To refill a plier stapler, the user pulls out one rod that carries the feed spring, a collar and the staple pusher. Take the inner face of the stapler's nose as datum. The rod runs straight back beneath the staples, whose crowns leave 1.1 mm above its axis. The spring has a 3.4 mm bore and pushes the rod rearward with 2.3 to 8 N, through a collar of 2.1 mm bore set 143 mm back. The pusher slides on the rod through a 2.3 mm slot and must not fall off the front. Two lugs on the magazine's rail, 3.4 mm apart, stop the pusher, and the rod's tip must be able to pass between them. The rod anchors on a bar in the magazine's floor, from 142.9 to 145.1 mm back, with its top 4.9 mm below the axis and openings 2.6 mm wide before and behind it. The bar is 0.8 mm thick, and the opening before it is 7.2 mm long. The rod must release by hand, without tools, and not by lifting alone. Annual quantity: 200,000.

Wire makes guide, handle and hook in one piece. At 2 mm diameter it passes 0.1 mm under the crowns and fits the collar and both openings. Soft C10C suits the tight bends, which have inside radii of at least 1 mm. It is bent on a wire former and nickel-plated.

The straight part is 155 mm long and starts 4.8 mm behind the nose. That gap is the release stroke. Behind the magazine the wire turns down into a finger loop, then runs forward over the bar, round its front and back underneath. The spring pulls the hook against the bar, and the tail below stops it from lifting. Pushing the loop forward frees the tail.

After collar, spring and pusher are threaded on, the front 8 mm is pinched to 3 mm wide and 1.15 mm thick. It is then too wide for the pusher's slot, and a tapered run-out behind it leads under the staples.

CAD program (FreeCAD, mm):

```python
"""Rod. Its origin is the front tip, on the axis, 4.8 mm behind the nose's inner face; X runs rearward and Z up.
FRONT and LOOP_X are measured from the stapler's rivet."""

import math

import FreeCAD as App
import Part
from FreeCAD import Vector

NOSE_T = 1.2
FRONT = -47
FACE_X = FRONT + NOSE_T
ROD_D = 2
LOOP_X = 114
ROD_LOOP = [(4, -135), (6, -85), 5]
ROD_HOOK = [(2, 40), 5.7, (2, 170), 1, (2, -60), 1]  # over the bar in the floor, round it, and back under it
UNHOOK_PUSH = 4.8
PINCH_L, PINCH_W, PINCH_T = 8, 3, 1.15  # it passes over the lugs
ROD_X = FACE_X + UNHOOK_PUSH
ROD_L = LOOP_X - ROD_X


def path(start, angle, moves):
    """Tangent edges from start: a number is a straight, a pair is a radius and a turn."""
    (x, z), way = start, math.radians(angle)
    edges = []
    for move in moves:
        begin = Vector(x, 0, z)
        if isinstance(move, tuple):
            radius, turn = math.copysign(move[0], move[1]), math.radians(move[1])
            cx, cz = x - radius * math.sin(way), z + radius * math.cos(way)
            middle, (x, z) = [
                (cx + radius * math.sin(a), cz - radius * math.cos(a)) for a in (way + turn / 2, way + turn)
            ]
            edges.append(Part.Arc(begin, Vector(middle[0], 0, middle[1]), Vector(x, 0, z)).toShape())
            way += turn
        else:
            x, z = x + move * math.cos(way), z + move * math.sin(way)
            edges.append(Part.LineSegment(begin, Vector(x, 0, z)).toShape())
    return Part.Wire(edges)


pinched = True

profile = Part.Wire(Part.makeCircle(ROD_D / 2, Vector(0, 0, 0), Vector(1, 0, 0)))
rod = path((0, 0), 0, [ROD_L, *ROD_LOOP, *ROD_HOOK]).makePipeShell([profile], True, False)
if pinched:  # the flattened tip keeps the pusher on
    y, z = (PINCH_W - PINCH_T) / 2, PINCH_T / 2
    slot = Part.Wire([
        Part.LineSegment(Vector(0, -y, -z), Vector(0, y, -z)).toShape(),
        Part.Arc(Vector(0, y, -z), Vector(0, PINCH_W / 2, 0), Vector(0, y, z)).toShape(),
        Part.LineSegment(Vector(0, y, z), Vector(0, -y, z)).toShape(),
        Part.Arc(Vector(0, -y, z), Vector(0, -PINCH_W / 2, 0), Vector(0, -y, -z)).toShape(),
    ])
    tip = Part.Face(slot).extrude(Vector(PINCH_L, 0, 0))
    # the run-out leads the wire under the staples' crowns
    run_out = Part.Face(
        Part.makePolygon([
            Vector(PINCH_L - ROD_D, 0, 0),
            Vector(PINCH_L - ROD_D, PINCH_T / 4, 0),
            Vector(PINCH_L, ROD_D / 2, 0),
            Vector(PINCH_L, 0, 0),
            Vector(PINCH_L - ROD_D, 0, 0),
        ])
    ).revolve(Vector(0, 0, 0), Vector(1, 0, 0), 360)
    rod = (
        rod.cut(Part.makeBox(PINCH_L, PINCH_W, PINCH_W, Vector(0, -PINCH_W / 2, -PINCH_W / 2)))
        .fuse(tip)
        .fuse(run_out)
        .removeSplitter()
    )

result = rod
Part.show(result)
```
